Datum: mounting face, x and 0° toward the cables.
- Mounts a servo motor on its machine and holds the front bearing: 397 N radial, 68 N thrust, 3.82 N m.
- Machine: 80 mm square face, pilot 70 h7 x 3, four M6 on a 90 mm circle with 10 mm heads behind.
- Bearing 35 x 11 mm, starting 3 mm behind. A 50 mm plate clamps its outer ring from the rear with three M2.5 screws at radius 21 (60, 180, 300°).
- Shaft 15 mm; its circlip reaches radius 10.5, just before the bearing.
- Frame: joint 11.5 mm behind, bore 73 mm and 4.3 mm deep, 1.5 mm O-ring. Four M4 screws at (35.5, -20.5) and quarter turns end 5.4 mm behind the datum.
- Potted winding in the frame: comes up to 15.1 mm behind, out to radius 33.7.
- Dust plate, 48.5 mm across, seated 0.5 mm behind; three M2 screws at radius 21 (0, 120, 240°). Its raised middle has its underside 1.6 mm ahead.
- Hosed down, but not at the shaft, which has no lip seal: the machine must keep water off it. 20,000 a year.

Ribs, bosses and pockets on both sides suit a die casting in A380. Fits and faces are turned, from 0.5 mm of stock.

- The flange is 8 mm thick. Behind it the corners are cut away for the M6 heads.
- The bearing seat is 35.02 mm wide and 10.8 mm deep, so the ring stands up to 0.2 mm proud and the plate clamps the ring, not the casting.
- Six 3 mm ribs carry the seat's load out to the rim. Between them the web is at least 2.5 mm.
- A nose round the shaft opening rises to 1.3 mm, leaving 0.3 mm under the dust plate. Its 17 mm bore clears the shaft by 1 mm.
- The 72.96 mm spigot has a groove 1.2 mm deep, which squeezes the O-ring by a fifth.
- The M4 threads run right through and hold 6.1 mm of screw.
- A shallow relief at the pilot's root lets the machine's edge seat flat.

The model, in CadQuery:

```python
"""Front bracket."""

import cadquery as cq
from math import cos, radians, sin, tan

SQUARE = 80
FLANGE_CORNER_R = 7
CHANNEL_AT = 25.5  # from the axis to each wall of a corner channel
CHANNEL_R = 7
LOBE_R = 2.2
LOBE_WALL, POCKET_L, POCKET_W = 1.8, 13.2, 8.7  # round a cored lobe
SCREW_OUT, SCREW_ASIDE = 35.5, 20.5  # the frame's four M4 tie screws
DRAFT, CORE_DRAFT, CAST_R = 1, 3, 1.3
STOCK = 0.5  # on cast faces that are machined
FLANGE_T = 8
FRAME_FRONT = -11.5
PILOT_D, PILOT_H, PILOT_FIT = 70, 3, 0.02
RELIEF_W, RELIEF_DEPTH = 1.5, 0.2
BOLT_CIRCLE, BOLT_HOLE = 90, 7
TIE_MOUTH = 4.8
EDGE_BREAK = 0.3  # on the cut edges that a hand meets
RECESS_D, RECESS_Z = 49, -0.5
NOSE_D, NOSE_Z, NOSE_BORE = 29, 1.3, 17
PLATE_SCREW_R = 21
FRONT_BORE = 73
SPIGOT_L = 4
SPIGOT_FIT = 0.04
SPIGOT_WALL = 2.6
GROOVE_W = 2
GROOVE_DEPTH = 1.2
LEAD_IN = 0.4
FRONT_BEARING = (15, 35, 11, 21.4)  # 6202, locates the rotor
FRONT_SEAT_Z = -3
BEARING_NIP = 0.2  # the front ring stands 0.08 to 0.2 out of its seat, so the retainer clamps it
FRONT_RING_Z = FRONT_SEAT_Z - FRONT_BEARING[2]
FRONT_HUB_Z = FRONT_RING_Z + BEARING_NIP
SEAT_PLAY = 0.02
FRONT_HUB_R, FRONT_WEB_Z = 22, -3
CLIP_ROOM_D, CLIP_ROOM_Z = 24.5, -1.3
RETAINER_D = 50
RETAINER_SCREW_R = 21
BOSS_D, RIB_T = 7, 3
THREADS = {2: (0.4, 1.6), 2.5: (0.45, 2.05), 3: (0.5, 2.5), 4: (0.7, 3.3)}
PLATE_TAP = (5.5, 7)
RETAINER_TAP = (6, 7.5)


def polar(r, angle):
    return r * cos(radians(angle)), r * sin(radians(angle))


def pinwheel(x, y):
    return [(x, y), (-y, x), (-x, -y), (y, -x)]


def lean(height, angle=DRAFT):
    return abs(height) * tan(radians(angle))


BOLTS = [polar(BOLT_CIRCLE / 2, a) for a in range(45, 360, 90)]
TIES = pinwheel(SCREW_OUT, -SCREW_ASIDE)
PLATE_SCREWS = [polar(PLATE_SCREW_R, a) for a in (0, 120, 240)]
RETAINER_SCREWS = [polar(RETAINER_SCREW_R, a) for a in (60, 180, 300)]


def turned(*points):
    """A round feature, from the (radius, z) corners of its section; a third number rounds that corner."""
    corners = [p[:2] for p in points]
    section = cq.Sketch().polygon(corners + corners[:1])
    for r, z, size in (p for p in points if len(p) == 3):
        section.reset().vertices(cq.selectors.NearestToPointSelector((r, z, 0))).fillet(size)
    return cq.Workplane("XZ").placeSketch(section.reset()).revolve(360, (0, 0, 0), (0, 1, 0))


def housing_section():
    """The square with its four bolt channels."""
    channel = SQUARE - 2 * CHANNEL_AT
    return (
        cq.Sketch()
        .rect(SQUARE, SQUARE)
        .rarray(SQUARE, SQUARE, 2, 2)
        .rect(channel, channel, mode="s")
        .reset()
        .vertices("not (>X or <X or >Y or <Y)")
        .fillet(CHANNEL_R)
        .reset()
        .vertices(">X or <X or >Y or <Y")
        .fillet(LOBE_R)
        .reset()
    )


def lobe_pocket():
    """The room in one lobe of the cable side, clear of the spigot."""
    x, y = SQUARE / 2 - LOBE_WALL, CHANNEL_AT - LOBE_WALL
    corners = [(x, y - POCKET_L), (x, y), (x - POCKET_W, y)]
    return cq.Sketch().polygon(corners + corners[:1]).vertices().fillet(1.1).reset()


def cast_boss(r, foot, end):
    """A pilot or spigot as cast, with draft and a fillet at its root."""
    buried = foot + (foot - end) / 10
    return turned((0, buried), (r + 0.8, buried), (r + 0.8, foot), (r, foot, 0.6), (r - 0.2, end), (0, end))


def bays(plan, z, depth, draft):
    """The pockets between a casting's ribs, with their floors' corners rounded."""
    return (
        cq.Workplane("XY", origin=(0, 0, z))
        .placeSketch(plan)
        .extrude(depth, taper=draft)
        .faces(">Z")
        .edges()
        .fillet(0.7)
    )


def blind_hole(d, depth):
    """A drilled hole with its 140 degree point, down from z = 0."""
    return turned((0, 0), (d / 2, 0), (d / 2, -depth), (0, -depth - lean(d / 2, 20)))


def tapped_hole(size, thread, depth):
    """A blind metric thread, down from z = 0."""
    return blind_hole(THREADS[size][1], depth).union(cq.Workplane("XY").circle(size / 2).extrude(-thread))


def spigot_cut(bore, face, way):
    """What the lathe takes off a bracket to leave the joint face, the O-ring's groove and the spigot."""
    r, root, end = (bore - SPIGOT_FIT) / 2, bore / 2 - GROOVE_DEPTH, face + way * SPIGOT_L
    return turned((SQUARE, face), (root, face), (root, face + way * GROOVE_W), (r, face + way * GROOVE_W),
                  (r, end - way * LEAD_IN), (r - LEAD_IN, end), (SQUARE, end))


def front_bracket_casting():
    face, joint, end, hub = STOCK, FRAME_FRONT - STOCK, FRAME_FRONT - SPIGOT_L, FRONT_HUB_Z - STOCK
    pilot, spigot, ring = PILOT_D / 2 + STOCK, FRONT_BORE / 2 + STOCK, FRONT_BORE / 2 - SPIGOT_WALL
    recess, nose, bore = RECESS_D / 2 - STOCK, NOSE_D / 2 + STOCK, NOSE_BORE / 2 - STOCK
    seat, room = FRONT_BEARING[1] / 2 - STOCK, CLIP_ROOM_D / 2 - STOCK

    flange = cq.Sketch().rect(SQUARE, SQUARE).vertices().fillet(FLANGE_CORNER_R).reset()
    back = cq.Workplane("XY", origin=(0, 0, -FLANGE_T))
    housing = back.placeSketch(housing_section()).extrude(joint + FLANGE_T, taper=DRAFT)
    casting = (
        back.placeSketch(flange)
        .extrude(FLANGE_T + face, taper=DRAFT)
        .union(housing)
        .union(cast_boss(pilot, face, PILOT_H))
        .union(cast_boss(spigot, joint, end))
    )

    # recess in front; bearing seat behind, and six bays between the ribs
    casting = casting.cut(
        turned((0, PILOT_H), (recess + 0.2, PILOT_H), (recess, RECESS_Z + STOCK, 0.8), (nose, RECESS_Z + STOCK, 0.8), (nose - 0.2, NOSE_Z + STOCK),
               (bore, NOSE_Z + STOCK), (bore - 0.3, CLIP_ROOM_Z - STOCK), (room - 0.2, CLIP_ROOM_Z - STOCK), (room, FRONT_SEAT_Z - STOCK),
               (seat - 0.4, FRONT_SEAT_Z - STOCK, 0.8), (seat + 0.1, hub), (ring, hub, 0.6), (ring + 0.05, end), (0, end))
    )
    plan = (
        cq.Sketch()
        .circle(ring - 0.7)
        .circle(FRONT_HUB_R, mode="s")
        .parray(RETAINER_SCREW_R, 0, 360, 6)
        .circle(BOSS_D / 2, mode="s")
        .reset()
        .parray(RETAINER_SCREW_R + SQUARE / 2, 0, 360, 6)
        .rect(SQUARE, RIB_T, mode="s")
        .reset()
        .clean()
        .vertices()
        .fillet(CAST_R)
        .reset()
    )
    casting = casting.cut(bays(plan, hub, FRONT_WEB_Z - hub, CORE_DRAFT - 1))

    # the lobes are cored out from the joint face, and the bolt holes from the front
    core_depth = FRONT_WEB_Z + 0.5 - joint
    pocket = bays(lobe_pocket(), joint, core_depth, CORE_DRAFT - 1)
    for angle in range(0, 360, 90):
        casting = casting.cut(pocket.rotate((0, 0, 0), (0, 0, 1), angle))
    joint_face = cq.Workplane("XY", origin=(0, 0, joint))
    for r, places in (
        (1.4, pinwheel(SCREW_OUT + 1.3, LOBE_WALL + 4.4 - SCREW_ASIDE)),
        (1.45, TIES),
    ):
        casting = casting.cut(joint_face.pushPoints(places).circle(r).extrude(core_depth, taper=CORE_DRAFT - 1))
    bolt_core = cq.Workplane(
        obj=cq.Solid.makeCone(BOLT_HOLE / 2 - STOCK - 0.3, BOLT_HOLE / 2 - STOCK + 0.2, FLANGE_T + face)
    )
    for x, y in BOLTS:
        casting = casting.cut(bolt_core.translate((x, y, -FLANGE_T)))
    return casting


pilot, seat = (PILOT_D - PILOT_FIT) / 2, (FRONT_BEARING[1] + SEAT_PLAY) / 2
bracket = front_bracket_casting()

# flange face, pilot and the relief at its root
bracket = bracket.cut(
    turned((SQUARE, 0), (pilot + RELIEF_W, 0), (pilot + RELIEF_W, -RELIEF_DEPTH), (pilot, -RELIEF_DEPTH), (pilot, PILOT_H - LEAD_IN),
           (pilot - LEAD_IN, PILOT_H), (SQUARE, PILOT_H))
)

# recess for the front plate, shaft opening and bearing seat
bracket = bracket.cut(
    turned((0, PILOT_H), (RECESS_D / 2, PILOT_H), (RECESS_D / 2, RECESS_Z), (NOSE_D / 2, RECESS_Z), (NOSE_D / 2, NOSE_Z), (NOSE_BORE / 2, NOSE_Z),
           (NOSE_BORE / 2, CLIP_ROOM_Z), (CLIP_ROOM_D / 2, CLIP_ROOM_Z), (CLIP_ROOM_D / 2, FRONT_SEAT_Z), (seat, FRONT_SEAT_Z),
           (seat, FRONT_HUB_Z + LEAD_IN), (seat + LEAD_IN, FRONT_HUB_Z), (RETAINER_D / 2 + 1, FRONT_HUB_Z), (RETAINER_D / 2 + 1, FRONT_HUB_Z - 1),
           (0, FRONT_HUB_Z - 1))
)
bracket = bracket.cut(spigot_cut(FRONT_BORE, FRAME_FRONT, -1))

# the rims of flange face and recess, and both mouths of each bolt hole, are broken
flange_face = bracket.faces("|Z").filter(lambda f: abs(f.Center().z) < 1e-4).val()
bracket = bracket.newObject(flange_face.outerWire().Edges()).chamfer(EDGE_BREAK)
bracket = bracket.edges(">Z").edges(cq.selectors.RadiusNthSelector(0)).chamfer(EDGE_BREAK)

front = cq.Workplane("XY")
behind = cq.Workplane(cq.Plane((0, 0, -FLANGE_T), (1, 0, 0), (0, 0, -1)))
for side in (front, behind):
    bracket = (
        bracket.copyWorkplane(side)
        .pushPoints(BOLTS)
        .cskHole(BOLT_HOLE, BOLT_HOLE + 2 * EDGE_BREAK, 90, depth=FLANGE_T)
    )
bracket = bracket.copyWorkplane(front).pushPoints(TIES).cskHole(4, TIE_MOUTH, 90, depth=-FRAME_FRONT)

plate_hole = tapped_hole(2, *PLATE_TAP)
for x, y in PLATE_SCREWS:
    bracket = bracket.cut(plate_hole.translate((x, y, RECESS_Z)))
retainer_hole = tapped_hole(2.5, *RETAINER_TAP).rotate((0, 0, 0), (1, 0, 0), 180)
for x, y in RETAINER_SCREWS:
    bracket = bracket.cut(retainer_hole.translate((x, y, FRONT_HUB_Z)))

result = bracket
```
